If a robot's slide overruns, two of these parts under its carriage strike rubber-like buffers and stop it.

1. The carriage's flat underside is the datum. The plate is 29 mm thick, and there is access from above.
2. The buffers are 50 mm across, with their centres 58 mm below the datum. One faces each end of the travel.
3. Each part takes up to 34 kN from either side, rarely.
4. A buffer must meet a flat face over its whole diameter, or it will be cut.
5. Yearly need: 100.

A buffer spans 33 to 83 mm below the carriage, so the dog hangs down 85 mm and is 55 mm wide. That covers the buffer's whole face.

The blow bends it at the root with 34 x 58 = 2.0 kN m. A solid 55 mm square, less four thread holes, has about 23,900 mm³ there: 83 MPa, comfortable for C45. A welded bracket would be lighter, but a sawn length of square bar needs no jig and no weld to inspect.

Four M12 threads, 30 mm apart each way and 22 mm deep, take screws from above. Prying over the dog's edge, the far pair carries about 21 kN each. The pattern is square, so the dog resists equally in both directions. After tapping it is tumbled, so that no sharp edge meets the buffer.

The part in CadQuery (millimetres):

```python
"""Stop dog."""

import cadquery as cq

PITCH = {3: 0.5, 4: 0.7, 5: 0.8, 6: 1, 8: 1.25, 10: 1.5, 12: 1.75, 16: 2}
TAP_DRILL = {3: 2.5, 4: 3.3, 5: 4.2, 6: 5, 8: 6.8, 10: 8.5, 12: 10.2, 16: 14}

DOG, DOG_SCREWS = (55, 55, 85), (30, 30)


def tapped(points, m, depth):
    """A blind thread, drilled three pitches deeper."""
    return points.cboreHole(TAP_DRILL[m], m, depth, depth + 3 * PITCH[m])


def make_stop_dog():
    dog = cq.Workplane("XY", origin=(0, 0, -DOG[2])).box(*DOG, centered=(True, True, False))
    return tapped(dog.faces(">Z").workplane().rarray(*DOG_SCREWS, 2, 2), 12, 22)


result = make_stop_dog()
```
